- Closes the front of a small planter box and joins its two sides.
- Datum: middle of the wall's thickness, on the box floor and centre plane.
- Side walls: 172.2 mm apart at the datum, each opening 9° rearward, 178 mm high.
- Four 4.2 × 50 mm screws come through the sides, two each, at heights of 30 and 148 mm and 2 mm behind the datum. They run straight across the box, with 32 mm of their length in this part.
- If the barrow is tipped 45° while full, its pots slide forward and press on the wall with about 140 N.
- 300 a year, for outdoor use without paint.

One solid HDPE board, 19 mm thick and 178 mm high, fills the front without a seam and ends level with the sides.

The sliding pots hardly strain it. Taken as a beam between the sides, it sees 140 × 172/4 ÷ (178 × 19²/6) = 0.6 MPa. The thickness matters more for the screws, which run lengthwise into the ends: 2 mm off the middle, a 4.2 mm screw still has over 5 mm of plastic on its thinner side.

Both ends are bevelled 9° to meet the splayed sides face to face, so the rear face is the longer, at about 175 mm. The pilots are 3.3 mm and go 0.8 mm deeper than the screws. The board is sawn at the two bevels and drilled, and its top and bottom edges are eased to 3 mm.

CAD program (FreeCAD, mm):

```python
"""Front wall. x runs rearward: `back` is half the front face's length, `front` half the rear face's."""

import FreeCAD as App
import Part
from FreeCAD import Vector
from math import cos, radians, tan

SPLAY = 9               # each rail against the centre plane
COS, TAN = (f(radians(SPLAY)) for f in (cos, tan))
EDGE_R = 3                      # eased edges
BOARD_T, BOARD_H = 19, 89       # sides; front wall, legs and stretcher are as thick
RAIL_Y = 62                     # centre plane to a rail's centre line, at the axle
WALL_X, WALL_H = 213, 2 * BOARD_H       # axle to the middle of the front wall
WALL_SCREWS = (30, WALL_H - 30)         # through the sides into the front wall
WALL_OFFSET, WALL_SINK = 2, 1           # their heads lie under the front stakes
FRAME_SCREW = (4.2, 50, 3.3, 4.6)
PILOT_OVER = 0.8                        # a pilot hole is so much deeper than its screw's bite
CLEAR = 1                               # the pilot cutters stand out of the slanted ends


def half_width(x, outside):
    """From the centre plane to a line that runs so far outside a rail's centre line."""
    return RAIL_Y + x * TAN + outside / COS


def pilot_depth(screw, grip):
    return screw[1] - grip + PILOT_OVER


back = half_width(WALL_X - BOARD_T / 2, -BOARD_T / 2)
front = half_width(WALL_X + BOARD_T / 2, -BOARD_T / 2)

outline = Part.makePolygon([
    Vector(-BOARD_T / 2, -back, 0),
    Vector(BOARD_T / 2, -front, 0),
    Vector(BOARD_T / 2, front, 0),
    Vector(-BOARD_T / 2, back, 0),
    Vector(-BOARD_T / 2, -back, 0),
])
wall = Part.Face(outline).extrude(Vector(0, 0, WALL_H))
long_edges = [e for e in wall.Edges if abs(e.tangentAt(e.FirstParameter).y) > 0.999]
wall = wall.makeFillet(EDGE_R, long_edges)

depth = pilot_depth(FRAME_SCREW, BOARD_T - WALL_SINK)
mouth_y = half_width(WALL_X + WALL_OFFSET, -BOARD_T / 2)
pilots = [
    Part.makeCylinder(
        FRAME_SCREW[2] / 2,
        depth + CLEAR,
        Vector(WALL_OFFSET, side * (mouth_y - depth), z),
        Vector(0, side, 0),
    )
    for side in (-1, 1)
    for z in WALL_SCREWS
]

result = wall.cut(pilots)
Part.show(result)
```
